- 200 a year are needed of an intermediate gear for the steering drive of a delivery robot's wheel.
- It turns on a fixed 8 mm pin, in a bronze bush of 10 mm outside diameter and 10 mm length.
- Datum: the floor of the gear case. A cover closes the space at 10.5 mm; the pocket is 47 mm across.
- It meshes with an 18-tooth pinion at 33.125 mm and a 34-tooth gear at 43.125 mm, on opposite sides of the pin. Both are module 1.25, 20° pressure angle, with teeth from 0.5 to 8.5 mm above the floor.
- Tooth force: 650 N rated, 1,500 N when the drive's clutch slips, in both directions.
- It swings through about 90° and back, greased, in a sealed case.

The two centre distances leave one tooth number: 2 × 33.125 / 1.25 − 18 = 35. The load decides the steel. Against the small pinion the flanks see about 1,000 MPa at the rated force, too much for a merely tempered gear in constant use. So I take 16MnCr5, turned, hobbed and case-hardened, with its seats ground afterwards. At clutch slip the tooth root sees 1,500 / (8 × 1.25 × 0.37) = about 400 MPa, which the hardened tooth bears.

The neighbours push the same way, so the bush carries twice the tooth force. At the rated load that is 1,300 / (8 × 10) = 16 MPa, fine for bronze.

The teeth are 8 mm wide like their partners'. A hub stands out 0.4 mm below and 1.8 mm above them, so that only its small end faces can rub on case and cover. Its length of 10.2 mm leaves 0.3 mm of play. The step at the hub has a 0.8 mm fillet, so that no crack starts there in the quench.

The part in CadQuery (millimetres):

```python
"""Idler gear. z = 0 is the underside of the teeth, 0.5 mm above the floor of the gear case; z points to the cover."""

import math
import cadquery as cq

MODULE = 1.25
BACKLASH = 0.08
GEAR_W = 8
IDLER_TEETH = 35


def sin(degrees):
    return math.sin(math.radians(degrees))


def cos(degrees):
    return math.cos(math.radians(degrees))


HUB_FILLET = 0.8


def involute_teeth(teeth, module=MODULE):
    """A spur gear's outline with a tooth on +x."""
    pitch = module * teeth / 2
    base, root, tip = pitch * cos(20), pitch - 1.25 * module, pitch + module
    roll = lambda r: math.degrees(math.tan(a := math.acos(min(base / r, 1))) - a)
    half = lambda r: 90 / teeth - math.degrees(BACKLASH / 2 / pitch) + roll(pitch) - roll(r)
    spot = lambda r, angle: (r * cos(angle), r * sin(angle))
    outline = cq.Workplane("XY").moveTo(*spot(root, -half(root)))
    for k in range(teeth):
        middle = 360 * k / teeth
        if k > 0:
            outline = outline.lineTo(*spot(root, middle - half(root)))
        outline = (
            outline.lineTo(*spot(base, middle - half(base)))
            .threePointArc(spot(pitch, middle - half(pitch)), spot(tip, middle - half(tip)))
            .lineTo(*spot(tip, middle + half(tip)))
            .threePointArc(spot(pitch, middle + half(pitch)), spot(base, middle + half(base)))
            .lineTo(*spot(root, middle + half(root)))
        )
    return outline.close()


bulge = HUB_FILLET * (1 - cos(45))
hub = (
    cq.Workplane("XZ")
    .moveTo(0, -0.4)
    .lineTo(8, -0.4)
    .lineTo(9, 0)
    .lineTo(9, GEAR_W)
    .lineTo(8 + HUB_FILLET, GEAR_W)
    .threePointArc((8 + bulge, GEAR_W + bulge), (8, GEAR_W + HUB_FILLET))
    .lineTo(8, 9.8)
    .lineTo(0, 9.8)
    .close()
    .revolve(360, (0, 0), (0, 1))
)

gear = involute_teeth(IDLER_TEETH).extrude(GEAR_W).union(hub)

# the bore, with a 0.3 mm lead-in at the top
result = gear.faces(">Z").workplane(origin=(0, 0, 0)).cskHole(10, 10.6, 90)
```
